A 7 mm motor in a toy drone drives its rotor through one gear stage, and this is the small gear on the motor's shaft.

The shaft is 1.0 mm thick, smooth, and stands 2.9 mm out of the motor's face. The mating wheel is acetal: 66 teeth, module 0.3, 20° pressure angle, profile shift -0.3. Its axis is 11.61 mm from the motor's, and its 1.8 mm face lies between 0.8 and 2.6 mm from the motor's face. The ratio must be 6:1.

At full throttle the gear carries 0.8 mN·m at 44,000 rpm; unloaded it can reach 60,000. When the rotor is blocked, the motor's stall torque of about 3 mN·m acts on it for up to 50 ms, until the current is cut. It runs dry, in outdoor air, and must hold on the shaft without glue. We need 800,000 a year.

Six to one on 66 teeth means 11 teeth, with a pitch diameter of 3.3 mm. The tooth force is 0.8 / 1.65 = 0.5 N, and 3 / 1.65 = 1.8 N with the rotor blocked. With a form factor of 0.3, that bends the tooth with 1.8 / (1.8 × 0.3 × 0.3) = 11 MPa, against some 40 MPa at yield for moist PA6, so plastic is strong enough. PA6 is chosen because the wheel is acetal, and unlike plastics wear better on each other when dry. Moulding forms teeth and bore together.

Eleven teeth at 20° would be undercut. A profile shift of +0.3 removes most of that, and matches the wheel's -0.3. The tip diameter becomes 4.08 mm.

The gear is 2.5 mm long and starts 0.3 mm from the motor's face, so it overlaps the wheel by 0.5 mm on one side and 0.2 mm on the other. Small errors in pressing it on then cost no tooth contact.

The bore is 0.96 mm for a press fit on the 1.0 mm shaft. There is 0.88 mm of material between bore and tooth root to carry the hoop stress. To hold 3 mN·m at a friction of 0.2, the bore must press with 3 / (0.5 × 0.2 × π × 1.0 × 2.5) = 3.8 MPa. Moist PA6 of 1,000 MPa modulus starts at about 23 MPa, or 17 MPa with the bore at its upper limit of 0.97 mm, and a third of the lower figure, left after creep, is still 1.5 times the need.

The part in FreeCAD (millimetres):

```python
"""Pinion. The motor's face is at z = 24, and its shaft points down, toward -z."""

import math
import FreeCAD as App
import Part
from FreeCAD import Vector

TIGHT = 0.02
MODULE = 0.3
PINION_TEETH = 11
TOOTH_SHIFT = 0.3
BACKLASH = 0.05
MOTOR_Z = 24
MOTOR_SHAFT_R = 0.5
WHEEL_Z = 21.4


def gear_outline(teeth, shift, z):
    """Involute teeth of 20 degrees, one tooth on +x."""
    pressure, pitch = math.radians(20), MODULE * teeth / 2
    base, tip, root = pitch * math.cos(pressure), pitch + MODULE * (1 + shift), pitch - MODULE * (1.25 - shift)
    involute = lambda a: math.tan(a) - a
    half = lambda r: (MODULE * (math.pi / 2 + 2 * shift * math.tan(pressure)) - BACKLASH / 2) / (2 * pitch) + involute(pressure) - involute(math.acos(min(base / r, 1)))
    at = lambda r, a: Vector(r * math.cos(a), r * math.sin(a), z)
    start, edges = max(base, root), []
    middle = (start + tip) / 2
    for k in range(teeth):
        a, step = 2 * math.pi * k / teeth, 2 * math.pi / teeth
        if start > root:
            edges.append(Part.LineSegment(at(root, a - half(start)), at(start, a - half(start))).toShape())
        edges.append(Part.Arc(*(at(r, a - half(r)) for r in (start, middle, tip))).toShape())
        edges.append(Part.LineSegment(at(tip, a - half(tip)), at(tip, a + half(tip))).toShape())
        edges.append(Part.Arc(*(at(r, a + half(r)) for r in (tip, middle, start))).toShape())
        if start > root:
            edges.append(Part.LineSegment(at(start, a + half(start)), at(root, a + half(start))).toShape())
        edges.append(Part.LineSegment(at(root, a + half(start)), at(root, a + step - half(start))).toShape())
    return Part.Face(Part.Wire(edges))


bottom, top = WHEEL_Z - 0.2, MOTOR_Z - 0.3
gear = gear_outline(PINION_TEETH, TOOTH_SHIFT, bottom).extrude(Vector(0, 0, top - bottom))
bore = Part.makeCylinder(MOTOR_SHAFT_R - TIGHT, MOTOR_Z - (WHEEL_Z - 1), Vector(0, 0, WHEEL_Z - 1))

result = gear.cut(bore)
Part.show(result)
```
